- Links a trumpet valve's finger button to the piston's spring barrel, and closes the barrel over the spring.
- Datum: the barrel's top face, 12 mm across, tapped M10 × 0.75 to 6 mm depth.
- The spring, 8 mm outside and 7 mm inside, must bear 5 mm below the datum. It pushes up with 1.8 to 3.5 N.
- At rest the underside of a fixed cap is 3.5 mm above the datum. A felt washer, 2 mm thick, 13 mm outside and 6 mm inside, lies under it and stops the rise.
- The cap's hole is 5.5 mm, and the stem slides in it for 16 mm.
- The button seats 23 mm above the datum, with an M3 thread 5 mm long.
- Room around: a 19 mm bore.
- Oil and moisture. 450 a year, three per trumpet.

All faces are round about one axis, so this is a single turned part, in free-cutting brass C360 for clean small threads.

The lower end is an M10 × 0.75 plug, 5 mm long, whose end face carries the spring at the required depth. Above it a collar 1.5 mm thick seats on the barrel. With the 2 mm felt it fills exactly the 3.5 mm under the cap, and its 13 mm diameter backs the whole felt. A relief 1.5 mm long under the collar lets it screw down flat.

The shaft is 5 mm, which runs 0.25 mm clear all round in the cap's hole and passes through the felt. It ends 23 mm up, where the button seats. The M3 thread inside leaves a 1 mm wall. It is cut 6 mm deep for the button's 5 mm, and the 2.5 mm drill goes to 9 mm to give the tap room.

The part in FreeCAD (millimetres):

```python
"""Stem. The plug carries the spring's top end; its short, fine thread is about as strong as the barrel, whose wall has two slots, 5.1 mm wide, below the thread."""

import FreeCAD as App
import Part
from FreeCAD import Vector

STROKE = 16
RELIEF = 1
BALUSTER_Z = 85
BALUSTER_H = 42
SKIRT_H = 5.5
RIM_H = 2.5
CROWN_H = 2
WELL_H = 3
BARREL_TOP = 123.5
STEM_THREAD, STEM_PITCH, STEM_THREAD_H, COLLAR_D, COLLAR_H = 10, 0.75, 5, 13, 1.5
STEM_D = 5
M3 = 3
M3_CORE = 2.5
SHANK_L = 5
STEM_DRILL = 9
FELT_T = 2
CAP_Z = BALUSTER_Z + BALUSTER_H - SKIRT_H
CAP_H = SKIRT_H + RIM_H + CROWN_H
FELT_Z = CAP_Z + CAP_H - WELL_H
BUTTON_Z = FELT_Z + FELT_T + STROKE


def drilled(d, top, depth):
    """A blind hole with the point of a 140 degree drill."""
    profile = Part.makePolygon([
        Vector(0, 0, top),
        Vector(d / 2, 0, top),
        Vector(d / 2, 0, top - depth),
        Vector(0, 0, top - depth - 0.182 * d),
        Vector(0, 0, top),
    ])
    return Part.Face(profile).revolve(Vector(0, 0, 0), Vector(0, 0, 1), 360)


top = BUTTON_Z - BARREL_TOP
thread = Part.makeCylinder(STEM_THREAD / 2, STEM_THREAD_H - 1.5 * RELIEF, Vector(0, 0, -STEM_THREAD_H))
bottom_edges = [e for e in thread.Edges if e.BoundBox.ZMax < -STEM_THREAD_H + 0.1]
thread = thread.makeChamfer(0.5, bottom_edges)
relief = Part.makeCylinder((STEM_THREAD - 1.5 * STEM_PITCH) / 2, 1.5 * RELIEF, Vector(0, 0, -1.5 * RELIEF))
collar = Part.makeCylinder(COLLAR_D / 2, COLLAR_H)
rod = Part.makeCylinder(STEM_D / 2, top - COLLAR_H, Vector(0, 0, COLLAR_H))

stem = thread.multiFuse([relief, collar, rod])
stem = stem.cut(drilled(M3_CORE, top, STEM_DRILL))
stem = stem.cut(Part.makeCylinder(M3 / 2, SHANK_L + RELIEF, Vector(0, 0, top - SHANK_L - RELIEF)))

result = stem.removeSplitter()
Part.show(result)
```
